A rack console hangs from its front ears; this piece carries its left rail at the rear posts. Lengths run forward from the rail's rear end, heights up from its bottom.

- Rail face: 221 mm from the rack's centreline.
- Guide on that face, 18 to 203 mm: two facing lips. Clear height is 12.8 to 36.7 mm at the face, narrowing at 45° to 14.9 to 34.6 mm at 2.1 mm out, where the lips turn flat. Between their tips, 17.5 to 32 mm is open.
- Screw heads on the face, from 10 mm forward, reach height 14 and stand 2.2 mm out.
- Front posts: 691.5 mm. Rear posts: 686 to 1,067 mm behind them.
- Rack: EIA-310, 482.6 mm over ears, hole columns 465.1 mm apart, holes at heights 5.8 and 37.6 mm, opening 450 mm.
- Load: 35 N up or down at the guide.
- The console must pull forward off it.
- 3,000 a year, indoors.

One piece has to span a 381 mm range of rack depths, so it is a strip that slides in the guide, with a rack ear bent at its end. At 560 mm long it keeps 165 mm in the guide in the deepest rack. In the shallowest, the ear's neck ends 4 mm short of the lips.

It is 1.5 mm galvanised sheet, turret punched, folded and powder coated. The strip is 20 mm wide, which leaves about 0.3 mm above and below between the ramps. Its lower edge, and the neck's, lie at 14.75 mm, above the screw heads.

In the deepest rack the load has a lever of 385 mm: 35 × 385 / 100 mm³ = 135 N/mm², which mild steel bears with little in hand. A rib 1.5 mm high stiffens the strip sideways. It runs in the open slot between the lips and ends 224.1 mm from the centreline, inside the 225 mm half-opening. The ear has 10 x 7 mm slots for the rack screws.

CAD program (FreeCAD, mm):

```python
"""Left rear bracket. It slides under the rail's lips from behind, over the screw heads on the rail's face, for racks 686 to 1067 deep.

It is drawn turned half round: x runs to the rear and is 0 at the ear's rear face, y runs from the rack's centreline to the left as seen from the front,
z runs up from the rail's bottom. FRONT and RIGHT therefore point to the rear and the left of the rack.
"""

import FreeCAD as App
import Part
from FreeCAD import Vector
from math import sqrt

SIDES = (1, -1)  # upper, lower rack slot
FRONT = Vector(1, 0, 0)
RIGHT = Vector(0, 1, 0)
UP = Vector(0, 0, 1)
HALF = 221
HEIGHT = 43.4
RAIL_T = 1.5
EAR_Y, RACK_Y, RACK_PITCH, RACK_SLOT = 482.6 / 2, 465.1 / 2, 31.75, (10, 7)
LIP_Z = (11, 38.5)
BRACKET_L = 560  # 165 of it stays under the lips in the deepest rack
BRACKET_W = 20  # it fills the lips, whose lanced ramps slope at 45 degrees
BRACKET_ROOT, BRACKET_Y, BRACKET_Z, BRACKET_RIB = 7, HALF + 0.1, sum(LIP_Z) / 2, (5, 1.5)
RIB_X = (10 - BRACKET_L, -20)


def rack_slot(x, y, z, depth):
    """A rack slot centred on y and z, cut from x to the rear."""
    length, width = RACK_SLOT
    r = width / 2
    a = length / 2 - r
    edges = [
        Part.LineSegment(Vector(x, y - a, z - r), Vector(x, y + a, z - r)),
        Part.Arc(Vector(x, y + a, z - r), Vector(x, y + a + r, z), Vector(x, y + a, z + r)),
        Part.LineSegment(Vector(x, y + a, z + r), Vector(x, y - a, z + r)),
        Part.Arc(Vector(x, y - a, z + r), Vector(x, y - a - r, z), Vector(x, y - a, z - r)),
    ]
    return Part.Face(Part.Wire([e.toShape() for e in edges])).extrude(FRONT * depth)


def ear(x, y, neck):
    """A rack ear in front of x, bent out of a web whose inner face lies at y."""
    t = RAIL_T
    z = min(neck)
    c = sqrt(0.5)

    def p(px, py):
        return Vector(px, py, z)

    edges = [
        Part.LineSegment(p(x - 3 * t, y), p(x - 2 * t, y)),
        Part.Arc(
            p(x - 2 * t, y),
            p(x - 2 * t + 2 * t * c, y + 2 * t - 2 * t * c),
            p(x, y + 2 * t),
        ),
        Part.LineSegment(p(x, y + 2 * t), p(x, y + 4 * t)),
        Part.LineSegment(p(x, y + 4 * t), p(x - t, y + 4 * t)),
        Part.LineSegment(p(x - t, y + 4 * t), p(x - t, y + 2 * t)),
        Part.Arc(
            p(x - t, y + 2 * t),
            p(x - 2 * t + t * c, y + 2 * t - t * c),
            p(x - 2 * t, y + t),
        ),
        Part.LineSegment(p(x - 2 * t, y + t), p(x - 3 * t, y + t)),
        Part.LineSegment(p(x - 3 * t, y + t), p(x - 3 * t, y)),
    ]
    bend = Part.Face(Part.Wire([e.toShape() for e in edges])).extrude(UP * (max(neck) - z))

    plate = Part.makeBox(t, EAR_Y - y - 3 * t, HEIGHT, Vector(x - t, y + 3 * t, 0))
    corners = [
        e for e in plate.Edges
        if e.BoundBox.XLength > t / 2 and e.BoundBox.YMin > EAR_Y - 0.01
    ]
    plate = plate.makeFillet(3, corners)

    slots = [rack_slot(x - t, RACK_Y, (HEIGHT + s * RACK_PITCH) / 2, t) for s in SIDES]
    return bend.fuse(plate).cut(slots)


t, y, neck, (wide, high) = RAIL_T, BRACKET_Y, BRACKET_Z - BRACKET_W / 2, BRACKET_RIB
strip = Part.makeBox(BRACKET_L - 2 * t, t, BRACKET_W, Vector(-BRACKET_L, y, neck))
corners = [
    e for e in strip.Edges
    if e.BoundBox.YLength > t / 2 and e.BoundBox.XMax < -BRACKET_L + 0.01
]
strip = strip.makeFillet(3, corners)
root = Part.makeBox(
    BRACKET_ROOT, t, HEIGHT - neck, Vector(-2 * t - BRACKET_ROOT, y, neck)
)

# embossed rib
straight = RIB_X[1] - RIB_X[0] - wide
foot, top = wide / 2 + high, wide / 2
middle = Part.Face(
    Part.makePolygon(
        [
            Vector(-foot, -straight / 2, 0),
            Vector(foot, -straight / 2, 0),
            Vector(top, -straight / 2, high),
            Vector(-top, -straight / 2, high),
            Vector(-foot, -straight / 2, 0),
        ]
    )
).extrude(Vector(0, straight, 0))
end = Part.makeCone(foot, top, high, Vector(0, straight / 2, 0), UP, 180)
rib = middle.multiFuse([end, end.rotated(Vector(0, 0, 0), UP, 180)]).removeSplitter()
rib.Placement = App.Placement(
    Vector(sum(RIB_X) / 2, y, BRACKET_Z), App.Rotation(UP, FRONT, RIGHT, "ZXY")
)

bracket = (
    strip.multiFuse([root, ear(0, y, (neck, HEIGHT)), rib.translated(Vector(0, t, 0))])
    .cut(rib)
    .removeSplitter()
)

result = bracket
Part.show(result)
```
